When a robot joint loses power, a toothed steel wheel on its motor shaft is caught, and the shaft must slip in it at 2.0 N m until the arm stops, about five turns from 3,100 rpm. Two linings, one on each side of the wheel, make that friction under a 150 N spring whose force can be trimmed by a fifth either way; measured from the shaft's axis, they go over a shaft of 14.98 mm radius, between ground wheel faces and steel washers that both cover out to 19 mm. The clutch runs dry in a closed joint, each lining has 0.8 mm of length, and 6,000 are needed a year.

The torque fixes the friction that the material must give. A ring from 15.15 to 19 mm radius has a mean radius of 17.1 mm, so two faces under 150 N need a friction of 2.0 / (2 × 150 × 0.0171) = 0.39. Phenolic-bonded friction sheet gives 0.35 to 0.45 on ground steel, and trimming the spring takes up that spread. Bare steel on steel would be less steady and could seize.

I laser cut plain rings from 0.8 mm sheet. The ring uses all the width that the washers back, which keeps the pressure at 150 N / 413 mm² = 0.36 MPa. The hole clears the shaft by 0.17 mm all round, so the lining lies flat. Wear over repeated stops is to be tested.

The model, in FreeCAD:

```python
"""Large brake lining."""

import FreeCAD as App
import Part
from FreeCAD import Vector


class Large:
    """J1 to J3, round a strain wave reducer of size 25."""
    tail_d = 30
    clutch_r = 19


LINING_T = 0.8


def plain_ring(inner, outer, z0, z1):
    base = Vector(0, 0, z0)
    return Part.makeCylinder(outer, z1 - z0, base).cut(Part.makeCylinder(inner, z1 - z0, base))


j = Large

result = plain_ring(j.tail_d / 2 + 0.15, j.clutch_r, 0, LINING_T)
Part.show(result)
```
